A hollow shaft in a robot's elbow turns at up to 2,450 rpm in a 70 × 90 × 10 mm ball bearing. The bearing sits flush in a steel plate, against a shoulder at its far side, and this part keeps the outer ring from creeping out. All sizes are from the shaft's axis and the plate's face. The plate has six M3 threads on a 99 mm circle, the first at 30°. The shaft's pulley has a 92 mm rim that starts 4 mm above the face, and four fixed posts leave a free circle of 108 mm. The bearing's outer ring is solid from 84 mm outward. Axial push is light, taken as 200 N. The robot needs one, which makes 400 a year.

With only 4 mm under the pulley's rim, a flat ring is the natural answer. It is laser cut from 2 mm DC01 sheet and zinc plated.

The 85 mm bore laps 2.5 mm over the bearing's outer ring all round and touches nothing that turns. The outside is 106 mm, which leaves 1 mm to the free circle between the posts.

Six 3.4 mm holes take M3 button heads. On the 99 mm circle these heads stand just outside the pulley's rim, and the ring itself passes 2 mm below it.

The load is small: 200 N is 33 N a screw. Sheet of 2 mm is chosen to stay flat between the screws, not for strength.

CAD program (build123d, mm):

```python
"""J4 retainer."""

import math
from collections import namedtuple
from build123d import *

CLEAR = {3: 3.4, 4: 4.5, 5: 5.5, 6: 6.6, 8: 9, 10: 11, 14: 15.5}
J4_SHOULDER, J4_RETAINER_D, J4_RETAINER_PCD = 85, 106, 99
RETAINER_T = 2


def point(way, level, u=0, v=0):
    return Vector({"X": (level, u, v), "Y": (u, level, v), "Z": (u, v, level)}[way[-1]])


def polar(r, angle, about=(0, 0)):
    return about[0] + r * math.cos(math.radians(angle)), about[1] + r * math.sin(math.radians(angle))


def ring(pcd, count, first=0, about=(0, 0)):
    return [polar(pcd / 2, first + 360 * k / count, about) for k in range(count)]


def arcs(circles):
    """For each circle of an outline: where the band meets it, the middle of its arc, and where it leaves."""
    headings = []
    for (u, v, r), (u2, v2, r2) in zip(circles, circles[1:] + circles[:1]):
        spread = (r2 - r) / math.hypot(u2 - u, v2 - v)
        headings.append(math.degrees(math.atan2(v2 - v, u2 - u) - math.asin(spread if abs(spread) < 1 - 1e-9 else round(spread))))
    out = []
    for (u, v, r), come, go in zip(circles, headings[-1:] + headings[:-1], headings):
        sweep = (go - come) % 360 if r > 0 else -((come - go) % 360)
        out.append([polar(r, come - 90 + sweep * f, (u, v)) for f in (0, 0.5, 1)])
    return out


def outline(way, level, circles):
    """The face inside an outline."""
    with BuildSketch(Plane(point(way, level), x_dir=point(way, 0, 1, 0), z_dir=point(way, 0, 1, 0).cross(point(way, 0, 0, 1)))) as sketch:
        if len(circles) == 1:
            with Locations(circles[0][:2]):
                Circle(circles[0][2])
        else:
            turns = arcs(circles)
            with BuildLine():
                for arc, after in zip(turns, turns[1:] + turns[:1]):
                    ThreePointArc(*arc)
                    if math.dist(arc[2], after[0]) > 1e-5:
                        Line(arc[2], after[0])
            make_face()
    return sketch.sketch.face()


J4_RETAINER_SPOTS = ring(J4_RETAINER_PCD, 6, 30)
Flat = namedtuple("Flat", "thickness outline holes openings tapped", defaults=((), (), ()))


def sized(spots, d):
    return [(*at, d) for at in spots]


J4_RETAINER = Flat(RETAINER_T, [(0, 0, J4_RETAINER_D / 2)], [(0, 0, J4_SHOULDER), *sized(J4_RETAINER_SPOTS, CLEAR[3])])
flat = J4_RETAINER

with BuildPart() as piece:
    extrude(outline("Z", 0, flat.outline), flat.thickness, dir=(0, 0, 1))
    for u, v, d in (*flat.holes, *flat.tapped):
        with Locations((u, v, flat.thickness)):
            Hole(d / 2)
    for opening in flat.openings:
        extrude(outline("Z", 0, opening), flat.thickness, dir=(0, 0, 1), mode=Mode.SUBTRACT)

result = piece.part
```
